This part closes the open end of a delivery robot's wheel drum, which turns on a fixed 25 mm axle, and it bears one of the drum's two bearings and drives the brake's disc. Measured from the drum's end face (128 mm bore, 144 mm outside, six M4 threads 11 mm deep on a 136 mm circle), the sealed 6005 bearing, 47 x 12 mm, reaches from 6 mm inside to 6 mm outside, the brake disc comes to within 6.7 mm of the face, three 5 x 16 mm dowel pins on a 112 mm circle must end 14.5 mm inside, and a suspension block begins 10.9 mm outside. It sees 320 N on the bearing, 16 N m from the brake and mop water from outside, and 400 are made a year.

Bearing, drum and brake must share one axis, so I turn the cover from 6061 bar and cut bearing seat, spigot and seal groove in one chucking. The 127.95 mm spigot enters the drum by 6 mm and stops 0.7 mm short of the brake disc. A flange 6 mm thick takes six M4 screws.

The bearing is pressed into a 46.98 mm seat against a 2 mm lip, which stands out as a small boss and still leaves 2.9 mm to the suspension block. For the mop water an O-ring of 2 mm cord lies in a groove with 1.5 mm of room, a squeeze of a quarter.

The brake's 16 N m puts 16/(3 x 0.056) = 95 N on each pin. The pins are pressed 7.5 mm deep into blind holes; these end 2.5 mm short of the outer face, so no water path opens.

The part in OpenSCAD (millimetres):

```openscad
// Hub cover. It turns about z; the drum's end face lies at z = -80, and the drum's inside is toward +z.

$fn = 192;
eps = 0.01;

INNER_BEARING = [25, 47, 12];
INNER_SEAT_Z = -86;
COLLAR_Z = -74;
DRUM_D = 144;
DRUM_BORE = 128;
DRUM_MOUTH = -80;
HUB_SCREW_R = 68;
HUB_SCREWS = 6;
BRAKE_PIN_R = 56;
BRAKE_PINS = 3;
BRAKE_PIN_D = 5;
BRAKE_PIN_SUNK = 7.5;
COVER_BOSS_D = 60;
COVER_BOSS_Z = -88;
COVER_BORE = 38;
SEAL_Z = -78.5;
SEAL_W = 3;
SEAL_ROOT_D = 125;
EDGE_BREAK = 0.3;  // on the cut edges that a hand meets
HUB_SCREW_CLEAR = 4.5;  // M4

LEAD_IN = 0.5;
HOUSING_FIT = -0.02;
INNER_HOUSING = INNER_BEARING[1] + HOUSING_FIT;
BRAKE_PIN_SEAT = BRAKE_PIN_D - 0.03;
BRAKE_PIN_PILOT = 4.8;
SPIGOT_D = DRUM_BORE - 0.05;

// Half sections, as [radius, z]
COVER_INSIDE = [
    [INNER_HOUSING / 2 + LEAD_IN, COLLAR_Z],
    [INNER_HOUSING / 2, COLLAR_Z - LEAD_IN],
    [INNER_HOUSING / 2, INNER_SEAT_Z],
    [COVER_BORE / 2, INNER_SEAT_Z],
    [COVER_BORE / 2, COVER_BOSS_Z + EDGE_BREAK],
    [COVER_BORE / 2 + EDGE_BREAK, COVER_BOSS_Z],
];
COVER_BOSS = [
    [COVER_BOSS_D / 2 - EDGE_BREAK, COVER_BOSS_Z],
    [COVER_BOSS_D / 2, COVER_BOSS_Z + EDGE_BREAK],
    [COVER_BOSS_D / 2, INNER_SEAT_Z],
];
COVER_OUTSIDE = [
    [DRUM_D / 2 - EDGE_BREAK, INNER_SEAT_Z],
    [DRUM_D / 2, INNER_SEAT_Z + EDGE_BREAK],
    [DRUM_D / 2, DRUM_MOUTH - EDGE_BREAK],
    [DRUM_D / 2 - EDGE_BREAK, DRUM_MOUTH],
    [SPIGOT_D / 2, DRUM_MOUTH],
    [SPIGOT_D / 2, COLLAR_Z - LEAD_IN],
    [SPIGOT_D / 2 - LEAD_IN, COLLAR_Z],
];

// Children spaced evenly on a circle about z, the first on +x.
module circle_of(r, count) {
    for (k = [0 : count - 1])
        rotate([0, 0, 360 * k / count])
            translate([r, 0, 0])
                children();
}

// A plain ring about z.
module ring(outer, bore, z0, z1) {
    translate([0, 0, z0])
        linear_extrude(z1 - z0)
            difference() {
                circle(d = outer);
                circle(d = bore);
            }
}

// A pin's hole, down from z = 0, with the drill's point below it.
module brake_pin_hole() {
    depth = BRAKE_PIN_SUNK + 0.5;
    rotate_extrude()
        polygon([
            [0, -depth - 0.3 * BRAKE_PIN_PILOT],
            [BRAKE_PIN_PILOT / 2, -depth],
            [BRAKE_PIN_SEAT / 2, -depth],
            [BRAKE_PIN_SEAT / 2, eps],
            [0, eps],
        ]);
}

module cover() {
    difference() {
        rotate_extrude()
            polygon(concat(COVER_INSIDE, COVER_BOSS, COVER_OUTSIDE));

        ring(DRUM_BORE + 1, SEAL_ROOT_D, SEAL_Z, SEAL_Z + SEAL_W);

        circle_of(HUB_SCREW_R, HUB_SCREWS)
            translate([0, 0, INNER_SEAT_Z - 1])
                cylinder(d = HUB_SCREW_CLEAR, h = DRUM_MOUTH - INNER_SEAT_Z + 2);

        circle_of(BRAKE_PIN_R, BRAKE_PINS)
            translate([0, 0, COLLAR_Z])
                brake_pin_hole();
    }
}

cover();
```
